Tiles glued to one face of a panel bend it when the air turns damp or dry. This part, six to a board, covers the other face of a chessboard's panel to counter that.

- Panel: 18 mm birch plywood, its underside 388 mm square, to be covered completely.
- On its top: a 384 mm field of 3 mm tiles. Half are face-grain walnut with the grain running left to right; the others are slices of plywood on edge.
- Frame: its inner faces are 389 mm apart, centred on the panel, and its underside is 9 mm below the panel's. Nothing may push the frame outward or reach the table.
- Timber moisture swings by 4 points a year. The field may bow by 1 mm at most.
- 360 pieces a year.

To cancel the tiles' pull, the underside should swell and shrink as they do. Each leaf is therefore walnut, 3 mm thick, with its grain left to right like the walnut tiles above.

Six leaves share the 388 mm, so each is 388 mm long in the grain and 64.7 mm wide. They end level with the panel's underside, which leaves 0.5 mm to the frame on every side. At 3 mm thick they stay 6 mm above the frame's underside.

The leaves are resawn, crosscut and glued edge to edge under the panel. They have no other features.

The match is not complete: along the grain walnut hardly moves, while the plywood tiles above still do. I estimate 0.55 mm of bow in that direction, to be tested.

CAD program (CadQuery, mm):

```python
"""Balancing layer."""

import cadquery as cq

RANKS = 8
SQUARE = 48                 # suits a king with a base of 36 to 38
FIELD = RANKS * SQUARE
TILE_T = 3                  # thin, so that the backer holds the walnut still
BORDER = 2.5                # the pale line, from the field to the frame
OPENING = FIELD + 2 * BORDER
PLAY = 0.5                  # a side, on hidden edges that must not hold the mitres open
UNDERSIDE = OPENING - 2 * PLAY      # over the panel's underside and the balancing layer
LEAVES = 6                  # of the balancing layer
LEAF_W = UNDERSIDE / LEAVES

# One leaf under the backer: the dark tiles' wood, thickness and grain, so that it pulls as they do
leaf = cq.Workplane("XY").rect(UNDERSIDE, LEAF_W).extrude(TILE_T)

result = leaf
```
